- Carries the two windings of a 12 V solenoid and their three terminals.
- Fits over a brass tube of 17.46 mm, inside a can of 35 mm bore.
- Datum: the steel collar that its front end touches. A steel end disc lies at 34.4 mm, with a rubber lip 1.2 mm thick on it that the former must press, from 9.1 mm off the axis outward on one side.
- Inner winding: 124 turns of 0.8 mm wire in four layers of 31, just over 26 mm wide with enamel. Outer: 840 turns of 0.265 mm. With tape they reach 32.9 mm diameter.
- Terminals: 1.5 mm shanks, pressed in 2 mm deep from behind, at 11.7 mm out and 3.5 mm to either side, and at 14 mm out in the middle. Their seats lie 30.9 mm from the datum.
- Soldering at the terminals; windings up to 150 °C; potted in epoxy.
- 50,000 a year.

Soldering heat and 150 °C windings point to PPS with 40% glass, injection moulded. The barrel is 20 mm outside with a wall of about 1 mm, because thicker plastic would take room from the copper. Its bore is 17.7 mm at mid-length and opens 0.5° both ways, so a core can leave at each end.

The cheeks are 33.5 mm across, 1.2 mm thick at the rim and thicker toward the barrel by a 1.5° draft. They leave 26.6 mm for the 31 turns. The rear cheek sits 5 mm from the disc, which gives space for the solder joints. The barrel runs on through that space to 1 mm from the disc and squeezes the 1.2 mm rubber lip.

A 1.5 mm pad on the rear cheek gives the terminals their 2 mm of depth, in 1.485 mm holes. Three 1.5 mm slots pass the wire ends. One flat on the cheeks keeps the gate's scar inside the can's bore.

The part in FreeCAD (millimetres):

```python
"""Bobbin. z = 0 is the rear cheek's outer face, and the brief's datum, the collar, lies at z = 29.4.
The barrel runs on behind the cheek, past the solder joints, and its end presses the rubber lip."""

from math import radians, tan
import FreeCAD as App
import Part
from FreeCAD import Vector

TERMINAL_GRIP = 0.015
SLIP = 0.1  # by which the barrel's rear end widens toward the cheek, on the radius, and the middle slot clears the pad
DRAFT, ROOT_EDGE = 0.5, 0.4  # of the mouldings
FLANGE_T = 3.2
COLLAR_T = 3
CAN_L = 43.5
CAN_T = 2
RIM_T = 1.1
DISC_T = 3
BOBBIN_BORE, BARREL_D, CHEEK_D, CHEEK_T, CHEEK_DRAFT, CHEEK_FLAT = 17.7, 20, 33.5, 1.2, 1.5, 16.5
BAY_L, BAY_GAP, WIRE_SLOT, SLOT_ANGLE = 5, 1, 1.5, 40
PAD_R, PAD_W, PAD_H = 15.8, 10.6, 1.5
POSTS = {"pull": (11.7, -3.5), "hold": (14, 0), "common": (11.7, 3.5)}
TERMINAL_D = 1.5
TERMINAL_IN = 2
CAN_Z = -FLANGE_T - CAN_L
COLLAR_Z = -FLANGE_T - CAN_T - COLLAR_T
DISC_Z = CAN_Z + RIM_T
POLE_Z = DISC_Z + DISC_T
CHEEK_Z = POLE_Z + BAY_L
BOBBIN_L = COLLAR_Z - CHEEK_Z


def half_section(points):
    """Half of a round piece's section, as (radius, z)."""
    corners = [Vector(r, 0, z) for r, z in points]
    return Part.Face(Part.makePolygon(corners + corners[:1]))


def winding_room(inner, outer):
    """Section of the room between the bobbin's cheeks, between two diameters."""
    lean = [CHEEK_T + (CHEEK_D - d) / 2 * tan(radians(CHEEK_DRAFT)) for d in (inner, outer)]
    return [(inner / 2, lean[0]), (outer / 2, lean[1]), (outer / 2, BOBBIN_L - lean[1]), (inner / 2, BOBBIN_L - lean[0])]


def make_winding(inner, outer):
    winding = half_section(winding_room(inner, outer)).revolve(Vector(0, 0, 0), Vector(0, 0, 1), 360)
    roots = [e for e in winding.Edges if isinstance(e.Curve, Part.Circle) and abs(e.Curve.Radius - inner / 2) < 1e-6]
    return winding.makeFillet(ROOT_EDGE, roots)


def terminal_pad():
    base = Vector(0, 0, -PAD_H)
    ring = Part.makeCylinder(PAD_R, PAD_H, base).cut(Part.makeCylinder(BARREL_D / 2 - ROOT_EDGE, PAD_H, base))
    return ring.common(Part.makeBox(CHEEK_D, PAD_W, 3 * PAD_H, Vector(0, -PAD_W / 2, -1.5 * PAD_H)))


end, waist = BAY_GAP - BAY_L, (BOBBIN_L + BAY_GAP - BAY_L) / 2
mouth = BOBBIN_BORE / 2 + (BOBBIN_L - waist) * tan(radians(DRAFT))
bobbin = half_section(
    [(mouth, end), (BARREL_D / 2, end), (BARREL_D / 2 + SLIP, 0), (CHEEK_D / 2, 0), (CHEEK_D / 2, BOBBIN_L),
     (mouth, BOBBIN_L), (BOBBIN_BORE / 2, waist)]
).revolve(Vector(0, 0, 0), Vector(0, 0, 1), 360)
bobbin = bobbin.cut(make_winding(BARREL_D, CHEEK_D))

# a flat for the gate's scar
bobbin = bobbin.cut(
    Part.makeBox(CHEEK_D, CHEEK_D, 3 * BOBBIN_L, Vector(-CHEEK_D / 2, CHEEK_FLAT, -1.5 * BOBBIN_L))
)

bobbin = bobbin.fuse(terminal_pad()).removeSplitter()
for x, y in POSTS.values():
    bobbin = bobbin.cut(Part.makeCylinder((TERMINAL_D - TERMINAL_GRIP) / 2, TERMINAL_IN, Vector(x, y, -PAD_H)))

# the wire ends pass the cheek here
for r, angle in ((BARREL_D / 2 + ROOT_EDGE, SLOT_ANGLE), (BARREL_D / 2 + ROOT_EDGE, -SLOT_ANGLE), (PAD_R + SLIP, 0)):
    slot = Part.makeBox(CHEEK_D / 2, WIRE_SLOT, 2 * CHEEK_T, Vector(r, -WIRE_SLOT / 2, 0))
    slot.rotate(Vector(0, 0, 0), Vector(0, 0, 1), angle)
    bobbin = bobbin.cut(slot)

result = bobbin.removeSplitter()
Part.show(result)
```
